Under a farm drone's hopper, this part throws granules out over the field.

Datum: the lower end of its vertical drive shaft.
- Shaft: 6 mm, with a flat 2.5 mm from its axis and an M3 thread in its end.
- Speed 1,300 rpm; 0.15 N m of steady torque, of which a stirrer may take 0.024.
- Granules of 0.5 to 5 mm drop at 0.13 kg/s through a plate 15.5 mm above the datum, between 12 and 41 mm from the axis.
- Four M3 screw heads, 5.5 mm across, hang 3 mm below the plate, 53.5 mm from the axis.
- A skirt, 179.6 mm inside, surrounds part of the circle.
- Nothing may jam between the part and plate or skirt.
- Spread at least 4 m wide from 2 m up.
- Corrosive dust; taken off for cleaning.
- 3,000 a year.

Throwing speed and torque both grow with the radius, and the torque runs out first. At 82 mm the granules take 0.13 × 136 × 0.082² = 0.12 N m, which with the stirrer's 0.024 stays just inside 0.15, before friction. They leave with about 11 m/s round the axis, and sliding out along the vanes adds to that. In the 0.64 s of fall from 2 m that is at least 7 m without air drag, so the 4 m looks likely but needs a test.

The disc is 164 mm across and 2.5 mm thick, with six straight vanes 7 mm high. It leaves 9 mm between vanes and plate and 7.8 mm to the skirt, more than the largest granule. Under the plate's four screw heads 6 mm is left; vanes 9 mm high would leave only 4 mm, and a 5 mm granule can jam there. The hub's top also ends 6 mm under the plate: a hub 4.5 mm taller would hold more of the shaft, but the 1.5 mm above it can trap small granules.

Glass-filled nylon doesn't corrode, and disc, vanes and hub come from one two-plate mould. The hub holds 9.5 mm of shaft in a bore with a matching flat, so the screw from below only keeps the disc on.

The model, in build123d:

```python
"""Disc. The drive shaft's lower end, the datum, is at z = -18."""

import math
from build123d import *

DRAFT = 1
M3_FREE = 3.4
SPREADER_WALL = 2.5
DISC_D = 164
DISC_Z = -21
VANES = 6
VANE_H = 7  # passes 6 mm under the plate's screw heads
HUB_TOP = -8.5  # 6 mm under the plate
DISC_BEARING = (6, 13, 5)
SPINDLE_FLAT = 2.5
SPINDLE_ENDS = (-18, 48)
CUT = Mode.SUBTRACT


def tan(degrees):
    return math.tan(math.radians(degrees))


def outline(corners):
    """A face through (x, y) corners; a third number rounds that corner."""
    with BuildSketch() as sketch:
        area = sum(a[0] * b[1] - a[1] * b[0] for a, b in zip(corners, [*corners[1:], corners[0]]))
        Polygon(*[c[:2] for c in (corners if area > 0 else corners[::-1])], align=None)
        for x, y, radius in (c for c in corners if len(c) == 3):
            fillet(sketch.vertices().sort_by_distance((x, y, 0))[0], radius)
    return sketch.sketch


def rectangle(x0, x1, y0, y1, radius=0):
    with BuildSketch() as sketch, Locations(((x0 + x1) / 2, (y0 + y1) / 2)):
        RectangleRounded(abs(x1 - x0), abs(y1 - y0), radius) if radius else Rectangle(abs(x1 - x0), abs(y1 - y0))
    return sketch.sketch


def pad(sketch, z0, z1, draft=0, on=Plane.XY, mode=Mode.ADD):
    """Extrudes a sketch from z0 to z1 of a plane; draft narrows it toward z1."""
    up = on.z_dir * math.copysign(1, z1 - z0)
    faces = [f if f.normal_at().dot(up) > 0 else -f for f in (on.offset(z0) * sketch).faces()]
    return extrude(faces, abs(z1 - z0), taper=draft, mode=mode)


def block(x0, x1, y0, y1, z0, z1, radius=0, draft=0, on=Plane.XY, mode=Mode.ADD):
    """A block with rounded upright edges; draft narrows it toward z1."""
    (x0, x1), (y0, y1), d = sorted((x0, x1)), sorted((y0, y1)), abs(z1 - z0) * tan(draft)
    if not draft:
        return pad(rectangle(x0, x1, y0, y1, radius), z0, z1, on=on, mode=mode)
    far = rectangle(x0 + d, x1 - d, y0 + d, y1 - d, radius and max(radius - d, 0.2))
    return loft([on.offset(z0) * rectangle(x0, x1, y0, y1, radius), on.offset(z1) * far], ruled=True, mode=mode)


def pegs(spots, d, z0, z1, draft=0, on=Plane.XY, mode=Mode.ADD):
    """Round bosses of diameter d at z0; draft narrows them toward z1."""
    h, up = abs(z1 - z0), on.z_dir * math.copysign(1, z1 - z0)
    with Locations(*[Plane(on.from_local_coords((x, y, z0)), x_dir=on.x_dir, z_dir=up) for x, y in spots]):
        foot = (Align.CENTER, Align.CENTER, Align.MIN)
        return Cone(d / 2, d / 2 - h * tan(draft), h, align=foot, mode=mode) if draft else Cylinder(d / 2, h, align=foot, mode=mode)


def holes(spots, d, z0, z1, draft=0, on=Plane.XY):
    return pegs(spots, d, z0, z1, draft, on, CUT)


def turned(profile, on=Plane.XY, mode=Mode.ADD):
    """Revolves (radius, height) corners about the plane's z axis."""
    return revolve(Plane(on.origin, x_dir=on.x_dir, z_dir=-on.y_dir) * outline(profile), Axis(on.origin, on.z_dir), mode=mode)


def flatted(d, flat):
    """A round with one flat toward +x."""
    with BuildSketch() as sketch:
        Circle(d / 2)
        add(rectangle(flat, d, -d, d), mode=CUT)
    return sketch.sketch


CENTRE = [(0, 0)]

top = DISC_Z + SPREADER_WALL
with BuildPart() as disc:
    turned([(0, DISC_Z), (DISC_D / 2, DISC_Z), (DISC_D / 2 - 0.04, top), (6.2, top, 1.5), (5.9, HUB_TOP), (0, HUB_TOP)])
    for k in range(VANES):
        block(5, DISC_D / 2 - 1, -1.1, 1.1, top, top + VANE_H, draft=DRAFT, on=Plane.XY.rotated((0, 0, 360 / VANES * k)))
    pad(flatted(DISC_BEARING[0] + 0.05, SPINDLE_FLAT + 0.03), SPINDLE_ENDS[0], 0, mode=CUT)
    holes(CENTRE, M3_FREE, DISC_Z, 0)

result = disc.part
```
